A pair of small driven wheels moves a 370 g toy car and swivels under it whenever it meets a wall. This is the wheel body; a soft tyre goes round it.

- Axle: 2 mm steel, 11 mm above the ground, ending 15 mm from the turret's middle. It is knurled from 9.5 to 14.5 mm from the middle. The wheel turns with it.
- The turret's bearing ends 8.8 mm from the middle.
- Tyre: elastic ring 4 mm wide, 18 mm bore and 22 mm outside when free. It must not creep round or come off sideways while the wheels scrub.
- Only the tyre may touch the floor.
- Load: about 1 N a wheel; up to 29 N mm on the axle at stall.
- Must survive a 1.5 m drop.
- Quantity: 200,000 a year.

Keeping the tyre on is the main task, because the wheels scrub sideways each time they swivel. The tyre sits in a groove 19 mm across, which stretches its bore by 1 mm, or about 6%, and so grips it. Flanges 1 mm wide and 0.9 mm high stop it on both sides. They are 20.8 mm across, so at least 0.6 mm of tyre stands proud and the flanges stay off the floor.

I mould the wheel in polypropylene, which is cheap and takes drops without cracking. Two mould jaws form the groove.

The wheel is 6 mm wide and fills the axle from 9 to 15 mm, which leaves 0.2 mm to the bearing. A solid body would sink and cool slowly. A pocket in the outer side therefore leaves a 1.5 mm web, a rim about 1.3 mm thick under the tyre and a 5 mm hub. The hub keeps the full 6 mm as a press fit, with a 1.96 mm bore. The axle's knurl bites into it and carries the torque, because polypropylene relaxes and would in time slip on a smooth axle.

The model, in build123d:

```python
"""Drive wheel. It turns about z. Its inner face, 9 mm from the turret's middle, lies on z = 0, and z points outward."""

import math
from build123d import *

DRAFT = 0.7  # degrees, in deep bores
GEAR_BORE = 1.96
DRIVE_WHEEL_D = 22
DRIVE_WHEEL_Y = (9, 15)
TYRE_T = 1.5
RIM_FLANGE = (1, 0.9)


def outline(path):
    """A closed face through corners; a list among them is a smooth curve."""
    runs = [step if isinstance(step, list) else [step] for step in path]
    edges = []
    for run, following in zip(runs, runs[1:] + runs[:1]):
        if len(run) > 1:
            edges.append(Edge.make_spline([Vector(*p) for p in run]))
        if math.dist(run[-1], following[0]) > 1e-6:
            edges.append(Edge.make_line(run[-1], following[0]))
    return upright(Face(Wire(edges)))


def upright(face):
    return face if face.normal_at().Z > 0 else -face


def bore(centre, d, mouth, end, lead=0.3, plane=Plane.XY):
    """A hole with a lead-in at its mouth. A deep one goes on with draft."""
    way, deep = 1 if end > mouth else -1, abs(end - mouth)
    plain = deep if deep <= 2.5 * d else lead + 2
    floor = [(d / 2 - (deep - plain) * math.tan(math.radians(DRAFT)), end)] if plain < deep else []
    section = outline([(0, mouth - way * 0.1), (d / 2 + lead + 0.1, mouth - way * 0.1), (d / 2, mouth + way * lead), (d / 2, mouth + way * plain), *floor, (0, end)])
    return plane * Solid.revolve(Plane.XZ * section, 360, Axis.Z).translate((*centre, 0))


def turned(profile):
    """A profile of (radius, z), revolved."""
    return Solid.revolve(Plane.XZ * outline(profile), 360, Axis.Z)


def cut(*solids):
    for solid in solids:
        add(solid, mode=Mode.SUBTRACT)


def pressed_bore(low, high):
    return bore((0, 0), GEAR_BORE, low, (low + high) / 2), bore((0, 0), GEAR_BORE, high, (low + high) / 2)


wide, r, (flange, high) = DRIVE_WHEEL_Y[1] - DRIVE_WHEEL_Y[0], DRIVE_WHEEL_D / 2 - TYRE_T, RIM_FLANGE
groove = [(r + high, 0), (r + high, flange - 0.04), (r, flange), (r, wide - flange), (r + high, wide - flange + 0.04), (r + high, wide - 0.4), (r + high - 0.4, wide)]
with BuildPart() as wheel:
    add(turned([(0, 0), *groove, (r - 1.3, wide), (r - 1.45, 1.5), (2.6, 1.5), (2.5, wide), (0, wide)]))
    cut(*pressed_bore(0, wide))

result = wheel.part
```
